Two large angular contact bearings in a robot reducer are preloaded by drawing their inner rings together, and this piece fills the gap between the lower inner ring and a shoulder on the end plate. The gap is measured at each assembly and varies from about 1.97 to 2.67 mm with bearing width and shoulder height; the piece must exceed it by 0.03 mm, go over a 180.03 mm seat, and lie on a shoulder 196 mm across. It is clamped and doesn't move, sits in grease, and is needed 5,000 times a year.

The thickness is the whole function: each unit needs its own, true to hundredths of a millimetre. A flat ring can be ground to any value in the range, so it is parted off C45 tube with stock left on and ground on both faces to the measured gap plus 0.03 mm. Tube wastes little on a ring this thin and wide.

The bore is 180.2 mm, which slips over the seat with 0.17 mm to spare, so the ring can lie flat on the shoulder. The outside is 196 mm, level with the shoulder. The ring is then 7.9 mm wide, which spreads the clamping force. The nominal thickness is 2 mm, for bearings of full width. There are no chamfers or holes, so both faces rest fully on the grinder's table. The edges are stoned after grinding, because a burr would cut the fitter's hand, and would hold the ring off the shoulder and add to the 0.03 mm.

The part in build123d (millimetres):

```python
"""Preload spacer."""

from build123d import *

MAIN_ID = 180
SPACER_D = 196
SPACER_T = 2
SLIP = 0.2  # on the diameter, over the bearing's bore
bore = MAIN_ID + SLIP
d = SPACER_D
t = SPACER_T
z = 0

with BuildPart() as ring:
    with BuildSketch(Plane.XY.offset(z)):
        Circle(d / 2)
        Circle(bore / 2, mode=Mode.SUBTRACT)
    extrude(amount=t)

result = ring.part
```
